Design the puppy's black nose. It should look and feel like a plump button, since children press and pull it, and it must stay on under 90 N.

It is sewn to a flat seat on top of the muzzle's front. The seat is about 32 mm wide and 30 mm long and faces up and forward. Take the seat's centre as datum. A stitched mouth line comes up from below and meets the nose's lower edge about 13 mm from the centre, so that edge has to be there and look clean. A pinch of loose fibre goes inside before sewing. Nothing hard is allowed. The toy is wiped with a damp cloth. We make 200,000 a year.

With nothing hard allowed, the nose is a cap of 1 mm black plush over a little fibre. The plush is stretched over a domed pad on a stalk, which lets its edge be turned in underneath.

It is 33.6 mm wide, so it just covers the seat from side to side and hides the seam there. It is 26.6 mm from top to bottom, which puts the lower edge where the mouth line arrives, and it stands 8.7 mm high.

The edge turns in by about 4 mm and leaves an oval opening of 23 × 16 mm for the fibre. That flat rim lies on the seat, so the stitches go through folded cloth all round and no raw edge shows. Whether the seam holds 90 N has to be tested.

The part in FreeCAD (millimetres):

```python
"""Nose."""

import math
import FreeCAD as App
import Part
from FreeCAD import Vector

PLUSH = 1
ALLOWANCE, STUB = 4, 8  # how far the edge is turned in; how far below the seat the cut for the opening runs, so that it goes right through
NOSE_EDGE = [(0, 15.6, 12.1), (0.5, 16.4, 12.9), (1.8, 16.8, 13.3)]  # where it turns in
NOSE_ROWS = [(-6, 18.5, 14.5), (0, 17.5, 14), (3, 16.3, 12.8), (6, 12.5, 9.7), (8, 7.2, 5.5), (8.7, 3, 2.3)]  # height, half width, half height
FULL_FRONT, FULL_BACK = 1.75, 2.3


def eased(rows, count):
    """Rings at even steps, on curves that pass through the given ones and never overshoot them."""
    steps = [math.hypot(b[0] - a[0], max(abs(v - u) for u, v in zip(a[1:], b[1:]))) for a, b in zip(rows, rows[1:])]
    rates = [[(v - u) / h for u, v in zip(a, b)] for a, b, h in zip(rows, rows[1:], steps)]
    slopes = [rates[0], *([2 * p * q / (p + q) if p * q > 0 else 0 for p, q in zip(a, b)] for a, b in zip(rates, rates[1:])), rates[-1]]
    for i in range(count):
        s, k = i * sum(steps) / (count - 1), 0
        while k < len(steps) - 1 and s > steps[k]:
            s, k = s - steps[k], k + 1
        t, h = s / steps[k], steps[k]
        yield [(1 + 2 * t) * (1 - t) ** 2 * a + t * (1 - t) ** 2 * h * p + t * t * (3 - 2 * t) * b + t * t * (t - 1) * h * q for a, b, p, q in zip(rows[k], rows[k + 1], slopes[k], slopes[k + 1])]


def lattice(rows, count, around):
    """The points round each ring, and the way inward from each point."""
    grid = []
    for z, half, depth in eased(rows, count):
        points = []
        for k in range(around):
            bearing = math.radians(90 + 360 * (k + 0.5) / around)
            c, s = math.cos(bearing), math.sin(bearing)
            full = FULL_FRONT if s < 0 else FULL_BACK
            reach = (abs(c) ** full + abs(s) ** full) ** (-1 / full)
            points.append(Vector(half * c * reach, depth * s * reach, z))
        grid.append(points)

    def inward(i, k):
        across = grid[i][(k + 1) % around] - grid[i][k - 1]
        up = grid[min(i + 1, count - 1)][k] - grid[max(i - 1, 0)][k]
        normal = up.cross(across)
        return normal * (1 / normal.Length)

    return grid, [[inward(i, k) for k in range(around)] for i in range(count)]


def skinned(grid, tolerance):
    """The solid inside these rings of points."""
    surface = Part.BSplineSurface()
    surface.approximate(Points=[ring + ring[:1] for ring in grid], DegMin=3, DegMax=3, Continuity=2, Tolerance=tolerance, ParamType="ChordLength")
    skin = surface.toShape()
    lids = [Part.Face(Part.Wire([edge])) for edge in skin.Edges if edge.isClosed()]
    sewn = Part.Compound([skin] + lids)
    sewn.sewShape()
    return Part.Solid(Part.Shell(sewn.Faces))


def hull(rows, wall=0.0, count=60, around=60):
    """A smooth solid through the rings, or with wall the room inside it."""
    grid, inward = lattice(rows, count, around)
    if wall:
        grid = [[p + n * wall for p, n in zip(*ring)] for ring in zip(grid, inward)]
        low, high = rows[0][0] + wall, rows[-1][0] - wall
        grid[0] = [Vector(p.x, p.y, low) for p in grid[0]]
        while min(p.z for p in grid[1]) - low < 0.01:
            del grid[1]
        grid[-1] = [Vector(p.x, p.y, high) for p in grid[-1]]
        while high - max(p.z for p in grid[-2]) < 0.01:
            del grid[-2]
    return skinned(grid, 0.06)


def nose(wall=0.0):
    return hull(NOSE_ROWS if wall else NOSE_EDGE + NOSE_ROWS[2:], wall, 24, 48)


def nose_room():
    """The inside, and the opening that the turned-in edge leaves."""
    inside, (_, a, b) = nose(PLUSH), NOSE_ROWS[1]
    hollow = inside.common(Part.makeBox(50, 50, 20, Vector(-25, -25, PLUSH)))
    ellipse = Part.Ellipse(Vector(0, 0, PLUSH), a - ALLOWANCE - 2 * PLUSH, b - ALLOWANCE - 2 * PLUSH)
    opening = Part.Face(Part.Wire([ellipse.toShape()])).extrude(Vector(0, 0, -STUB - PLUSH))
    hollow = hollow.fuse(opening).removeSplitter()
    rim = [e for e in hollow.Edges if isinstance(e.Curve, Part.Ellipse) and abs(e.CenterOfMass.z - PLUSH) < 0.01]
    return hollow.makeFillet(PLUSH + 0.2, rim)


outside, inside = nose(), nose_room()

result = outside.cut(inside)
Part.show(result)
```
